One of these lies flat against each side of a tracked robot's hull and carries that side's running gear. Positions are along the robot from its middle, rear positive, then above the floor. The hull's lower edge is at 110 mm, and behind 272 it steps down to 97. Four arm pivots with 16 mm spigots, 5 mm long, sit at ±20 and ±170, 88 up; four M8 damper posts at ±29.3 and ±179.3, 261 up; two M12 stays at ±125, 132 up. An M10 bolt through each spigot pulls the pivot's 30 mm collar against the plate, and the stays carry an outer plate that holds the pivots' far ends, 143 mm out. The drive housing has a 62 mm spigot at 365, 162 up, with M8 screws on a 60 mm square. Two M8 bumper bolts go at -408 and -378, 160 up. The idler's 20 mm axle end slides from -394 to -344, 118 up, pushed by an M8 screw in a 10 mm lug that starts at -329. A wheel can load its pivot with 1 kN, and the idler pulls with 0.9 kN. Mud and water get everywhere. We build 120 a year.

All these places must agree with each other, so I put them in one plate and let a single laser cut set them. It is 6 mm S235, which gives each 5 mm pivot spigot a full seat; 1 kN on 16 × 5 mm is only 12.5 MPa. Bending asks more. With its far end in the outer plate, a 143 mm pin loaded at its worst place puts 0.19 × 1 kN × 143 mm = 27 N m into the plate. Even on a strip no wider than the 30 mm collar, 30 × 6² / 6 = 180 mm³, that is 150 MPa, and S235 yields at 235. What the outer plate takes comes back into this one through the stays. At worst an end pivot puts its whole 1 kN there, and the nearer stay gets 295 / 250 of it: 1.18 kN × 143 mm = 169 N m at one 44 mm foot. The strip sum doesn't cover that, and a window begins 8 mm above each foot. So before a batch is cut, one finished side has to carry 1 kN at an end pivot's far end and spring back.

The pivots lie below the hull, so between them the plate reaches down to 70 mm, while the top goes up to 280 to take the damper posts. It is 858 mm long. Five rounded windows lighten it where nothing is bolted.

The idler's slot is 20.3 mm high and allows the 50 mm of travel. Behind it a mortise of 10.2 × 16.2 mm places the tensioning lug, and from the lug's face a 76 × 40 mm window gives a spanner room on the screw and its locknut. The mortise is open toward that window, which is the way the idler pushes the lug, so the lug's weld has to hold the 0.9 kN. A fillet of 2 mm throat along its 24 mm front edge does: with the screw 8 mm off the plate and the lug 10 mm thick, it sees about 24 MPa. The pivot holes are 16.2 mm and the housing's is 62.3, so the spigots locate and the screws only clamp.

The model, in build123d:

```python
"""Track frame, drawn flat: x runs along the robot from its middle, rear positive, and y up from the floor; z = 0 is the middle of the plate.
Names and comments with y and z mean the robot's own axes: its y is drawn as x, and its z as y. Only Z, the way the holes run, is the drawing's own."""

import math
from build123d import *

SIDES = (1, -1)
CLEAR = {3: 3.4, 4: 4.5, 5: 5.5, 6: 6.6, 8: 9, 10: 11, 12: 13}  # clearance holes, ISO 273
CARCASS = 8
TREAD = 8
SPROCKET_Y = 365
SPROCKET_Z = 162
IDLER_Y = -380
IDLER_Z = 118
IDLER_TRAVEL = (-14, 36)  # forward to take up 1.3% of the track, back to take the track off
WHEEL_YS = (-225, -75, 75, 225)
WHEEL_R = 42
WHEEL_Z = CARCASS + TREAD + WHEEL_R
WHEEL_BEARING = (20, 42, 12, 27)  # 6004-2RS: bore, outside, width, inner ring
JOURNAL = 19.99
HULL_Z = 110
HULL_Y = 430
FRAME_T = 6
FRAME_LOW = 70
FRAME_TOP = 280
FRAME_SCREWS = ((-125, 132), (125, 132))  # y, z
BUMPER_BOLTS = ((-408, 160), (-378, 160))  # y, z
ARM_REACH = 55
ARM_DROP = 30
PIVOT_Z = WHEEL_Z + ARM_DROP
PIVOT_D = 16
DAMPER_L = 125
DAMPER_LEAN = 19
LOWER_EYE = (50, 55)
UPPER_EYE = (LOWER_EYE[0] - DAMPER_L * math.sin(math.radians(DAMPER_LEAN)), LOWER_EYE[1] + DAMPER_L * math.cos(math.radians(DAMPER_LEAN)))
SLIDE_PLAY = 0.3
LUG_T = 10
LUG_TAB = 16
LUG_Y = IDLER_Y + IDLER_TRAVEL[1] + WHEEL_BEARING[0] / 2 + 5
REDUCER_BOLTS = 60
HOUSING_SPIGOT = 62
Z = Vector(0, 0, 1)
CUT = Mode.SUBTRACT


def holes(d, spots, way=Z, reach=5):
    """Holes along way, reaching as far to either side of each spot."""
    with Locations(*[Plane(spot, z_dir=way) for spot in spots]):
        Cylinder(d / 2, 2 * reach, mode=CUT)


def square(w, h=None):
    return [(a * w / 2, b * (h or w) / 2) for a in SIDES for b in SIDES]


def stations():
    """For each road wheel: its side, the way from pivot to wheel, and the pivot's y."""
    return [(s, math.copysign(1, y), y - math.copysign(ARM_REACH, y)) for s in SIDES for y in WHEEL_YS]


PIVOTS = [(y, PIVOT_Z) for _, _, y in stations()[:4]]
POSTS = [(y + e * UPPER_EYE[0], PIVOT_Z + UPPER_EYE[1]) for _, e, y in stations()[:4]]
HOUSING_SCREWS = [(SPROCKET_Y + a, SPROCKET_Z + b) for a, b in square(REDUCER_BOLTS)]


def idler_guide(d, high):
    """In a plate's sketch: the axle's slot, the lug's notch, and from the lug's face on a window for a spanner on lock nut and screw."""
    with Locations((IDLER_Y + sum(IDLER_TRAVEL) / 2, IDLER_Z)):
        SlotCenterToCenter(IDLER_TRAVEL[1] - IDLER_TRAVEL[0] - SLIDE_PLAY, d + SLIDE_PLAY, mode=CUT)
    with Locations((LUG_Y + LUG_T / 2, IDLER_Z)):
        Rectangle(LUG_T + 0.2, LUG_TAB + 0.2, mode=CUT)
    with Locations((LUG_Y + LUG_T + 38, IDLER_Z + 4)):
        RectangleRounded(76, high, 3, mode=CUT)


with BuildPart() as frame:
    with BuildSketch() as outline:
        Polygon((1 - HULL_Y, 90), (-250, 90), (-195, FRAME_LOW), (195, FRAME_LOW), (290, HULL_Z - 2), (HULL_Y - 1, HULL_Z - 2), (HULL_Y - 1, 218), (290, 218), (198, FRAME_TOP), (-198, FRAME_TOP), (-290, 178), (1 - HULL_Y, 178), align=None)
        fillet(outline.vertices(), 12)
        with Locations(*[(s * 104, 212) for s in SIDES]):
            RectangleRounded(112, 100, 14, mode=CUT)
        with Locations((0, 178)):
            RectangleRounded(60, 120, 14, mode=CUT)
        with Locations((245, 165)):
            RectangleRounded(96, 76, 14, mode=CUT)
        with Locations((-205, 180)):
            RectangleRounded(50, 70, 14, mode=CUT)
        idler_guide(JOURNAL, 40)
    extrude(amount=FRAME_T / 2, both=True)
    holes(CLEAR[8], [*POSTS, *HOUSING_SCREWS, *BUMPER_BOLTS])
    holes(CLEAR[12], FRAME_SCREWS)
    holes(PIVOT_D + 0.2, PIVOTS)
    holes(HOUSING_SPIGOT + 0.3, [(SPROCKET_Y, SPROCKET_Z)])

result = frame.part
```
